A work table rides on this saddle over two rails sunk in a deck. From the saddle's centre and the carriages' tops: four carriages, 27 wide, at ±32 along and ±28.5 across, have M3 threads 15 along by 20 across. The deck is 2 below. A fixed cover hangs over the saddle, its underside at 17, with corners down to 12 outside ±51.5 and skirts down to 9.5 at ±57 to ±59. The table's legs rest at height 8, with inner faces at ±63 and M3 screws from the side at −30, 0 and 30, height 5. A belt with its clamp takes −10.4 to 13.4 across, up to height 7, and is held by M4 screws at 8.5 and 21.5 along, 3 across. A sensor flag takes M3 on the +50 end at 17.3 and 23.3, height 4. At the other end of its travel the saddle runs over the belt's tensioner, which takes ±12 across, up to height 1.5. Bumpers meet the saddle 50 from its centre. The table carries 80 N, up to 150 to one side. Make 400 a year.

Height is short here: the saddle must pass between the deck and a cover's skirts. So the section has a thick middle, 13.5 mm high with a belt tunnel through it, and flat wings only 8 mm thick that slip out under the skirts with 1.5 mm to spare.

It is extruded in 6063-T6 and sawn to 100 mm. The feet and the wings' seats are then milled, because they set the table's height. The wings end at ±62.95, milled for a close fit between the legs, and take three M3 threads in each edge, 8 deep.

With 80 N at 150 to one side, one wing bears about 137 N. At its root, 12.7 mm in, that is 1.6 MPa. A lip on one foot, its side milled too, bears on the sides of two carriages and squares the saddle to their rail.

CAD program (build123d, mm):

```python
"""Y saddle: x (u) runs along the travel, y (v) across and z up; the carriages' tops lie at z = 30."""

import math
from collections import namedtuple
from build123d import *

PITCH = {3: 0.5, 4: 0.7, 5: 0.8, 6: 1.0}
CLEARANCE = {3: 3.4, 4: 4.5, 5: 5.5, 6: 6.6}
COUNTERBORE = {3: 6.0, 4: 7.5, 5: 10.0, 6: 11.0}
COUNTERSINK, DRILL_POINT = 2.24, 0.3  # an ISO 10642 head, and the length of a 118 degree point, in diameters
BASE_HALF = 227.5
DECK_L = 558.5
BAR_TOP = 102
HALF = 49
WALL = 5
INNER = HALF - WALL
SEAT = 17
RAIL_V = 28.5
BLOCK_H = 13
BLOCK_W = 27
BLOCK_HOLES = (15, 20)
SADDLE_LOW = SEAT + BLOCK_H
SADDLE_ROOF = 37
SADDLE_TOP = 43.5
SADDLE_FACE = 49
TUNNEL = 14.2
LIP_V, LIP_T, LIP_H = RAIL_V - BLOCK_W / 2, 2.2, 2  # the saddle's reference edge, against the master rail's carriages
CLAMP_SCREWS = [(-6.5, 3), (6.5, 3)]
END_V = 29.5
FLAG_SCREWS = (-6.2, -12.2)
FLAG_SCREW_Z = 4
Y_COVER_END = 540
Y_PLATE_T = 2
Y_BLOCK_T = 12
TABLE_Y = 127
TABLE_FIELD = 158.5
WING_HALF = 63
WING_T = 8
TABLE_SCREWS, TABLE_SCREW_Z, TABLE_BEHIND, WING_EDGE, WING_LAND = (-30, 0, 30), 137, 15, WING_HALF - 0.05, 58  # screws from the sides into the saddle
HEAD_X = 6.5
Z_LOW = 283
Z_HIGH = 567
Z_SLIDE = 418.5
NEEDLE_TIP = 198.5
Drive = namedtuple("Drive", "travel saddle spread belt start end wall pose home clamp", defaults=(0,))
X_TRAVEL, Y_TRAVEL, Z_TRAVEL = 300, 350, 100  # Y: 150 to each side of the needle, and 50 more at the front, where the work is loaded
Y_MID = TABLE_Y - TABLE_BEHIND + Y_TRAVEL / 2  # Y's u runs forward: its motor is at the front, and its jack screw at the back
Z_MID = Z_SLIDE - (NEEDLE_TIP - TABLE_FIELD) + Z_TRAVEL / 2  # the stroke ends with the needle on the table's field
Y_WALL = Y_COVER_END - Y_PLATE_T - Y_BLOCK_T
AXES = {
    "X": Drive(X_TRAVEL, 90, 54, 822, -BASE_HALF, BASE_HALF, -BASE_HALF, HEAD_X, -1),
    "Y": Drive(Y_TRAVEL, 100, 64, 945, Y_MID - DECK_L, Y_MID, Y_MID - Y_WALL, Y_TRAVEL / 2, 1, 15),
    "Z": Drive(Z_TRAVEL, 76, 38, 492, Z_LOW - Z_MID, Z_HIGH - Z_MID, Z_LOW - Z_MID, Z_SLIDE - Z_MID, 1),
}
DOWN = (0, 0, -1)
BOTH = (-1, 1)
STANDING = (Align.CENTER, Align.CENTER, Align.MIN)


def profile(points):
    """A face through (x, y) corners; a third number rounds that corner."""
    if sum(a[0] * b[1] - a[1] * b[0] for a, b in zip(points, [*points[1:], points[0]])) < 0:
        points = points[::-1]
    face = Face(Wire.make_polygon([(p[0], p[1], 0) for p in points]))
    for x, y, radius in (p for p in points if len(p) == 3):
        face = face.fillet_2d(radius, [min(face.vertices(), key=lambda corner: math.dist((corner.X, corner.Y), (x, y)))])
    return face


def symmetric(half):
    return [*half, *((-p[0], *p[1:]) for p in reversed(half))]


def square(across, along):
    return [(a * across / 2, b * along / 2) for a in BOTH for b in BOTH]


def turned(points):
    """A solid of revolution about z through (radius, z) corners."""
    with BuildPart() as part:
        with BuildSketch(Plane.XZ):
            add(profile(points))
        revolve(axis=Axis.Z)
    return part.part


Holes = namedtuple("Holes", "kind d depth along points blind head sink", defaults=(False, 0, 0))


def tapped(size, depth, along, points, blind=True):
    return Holes("tapped", size, depth, along, points, blind)


def passing(size, depth, along, points, sink=0):
    return Holes("counterbored" if sink else "drilled", CLEARANCE[size], depth, along, points, False, COUNTERBORE[size] if sink else 0, sink)


def countersunk(size, depth, along, points):
    return Holes("countersunk", CLEARANCE[size], depth, along, points, False, COUNTERSINK * size)


def pilot(row):
    """Diameter and depth of the drill that goes before a tap or reamer."""
    if row.kind == "tapped":
        return round(row.d - PITCH[row.d], 1), row.depth + 2 * PITCH[row.d] * row.blind
    return row.d - 0.2, row.depth + row.sink


def cut_holes(table):
    """Cuts each row of a hole table out of the part that is being built."""
    for row in table.values():
        with Locations(*[Plane(origin=p, z_dir=row.along) for p in row.points]):
            Cylinder(row.d / 2, row.depth, align=STANDING, mode=Mode.SUBTRACT)
            if row.blind:
                d, depth = pilot(row)
                add(turned([(0, 0), (d / 2, 0), (d / 2, depth), (0, depth + DRILL_POINT * d * (row.kind == "reamed"))]), mode=Mode.SUBTRACT)
            if row.kind == "counterbored":
                Cylinder(row.head / 2, row.sink, align=STANDING, mode=Mode.SUBTRACT)
            elif row.head:
                Cone(row.head / 2, row.d / 2 - 0.1, (row.head - row.d) / 2 + 0.1, align=STANDING, mode=Mode.SUBTRACT)


def saddle_holes(axis):
    drive = AXES[axis]
    points = [(u + du, v + dv) for u, v in square(drive.spread, 2 * RAIL_V) for du, dv in square(*BLOCK_HOLES)]
    outer_top = SADDLE_TOP if axis == "Y" else SADDLE_FACE
    return {
        "inner carriage screws": passing(3, SADDLE_TOP - SADDLE_LOW, DOWN, [(u, v, SADDLE_TOP) for u, v in points if abs(v) < RAIL_V], SADDLE_TOP - SADDLE_ROOF),
        "outer carriage screws": passing(3, outer_top - SADDLE_LOW, DOWN, [(u, v, outer_top) for u, v in points if abs(v) > RAIL_V], outer_top - SADDLE_ROOF),
        "belt clamp": countersunk(4, SADDLE_TOP - SADDLE_ROOF, DOWN, [(drive.clamp + u, v, SADDLE_TOP) for u, v in CLAMP_SCREWS]),
        "flag": tapped(3, 5.8, (-drive.home, 0, 0), [(drive.home * drive.saddle / 2, drive.home * (END_V + v), SADDLE_LOW + FLAG_SCREW_Z) for v in FLAG_SCREWS]),
    }


Y_SADDLE_HOLES = {
    **saddle_holes("Y"),
    **{name: tapped(3, 8, (0, -s, 0), [(u, s * WING_EDGE, TABLE_SCREW_Z - BAR_TOP) for u in TABLE_SCREWS]) for name, s in (("left leg", -1), ("right leg", 1))},
}


def tunnel(stock):
    """The belt's way through a saddle, from the -v foot, which has the reference edge, to the +v foot."""
    low, edge, lip = SADDLE_LOW - stock, -LIP_V - stock, SADDLE_LOW - LIP_H
    return [(edge, low), (edge, lip), (LIP_T - LIP_V, lip), (LIP_T - LIP_V, SADDLE_ROOF, 0.5), (TUNNEL, SADDLE_ROOF, 0.5), (TUNNEL, low)]


def y_saddle_section(stock=0):
    """The die leaves stock on the feet, and on each wing's edge and land, where the table sits."""
    low, wing, edge = SADDLE_LOW - stock, SADDLE_LOW + WING_T, WING_EDGE + stock
    land = [(edge, wing + stock), (WING_LAND, wing + stock), (WING_LAND, wing)] if stock else [(edge, wing)]
    return Plane.YZ * profile(tunnel(stock) + symmetric([(edge, low), *land, (HALF, wing, 2), (INNER, SADDLE_TOP, 2)]))


section = y_saddle_section()
axis = "Y"
table = Y_SADDLE_HOLES

with BuildPart() as part:
    extrude(section, amount=AXES[axis].saddle / 2, both=True)
    cut_holes(table)

result = part.part
```
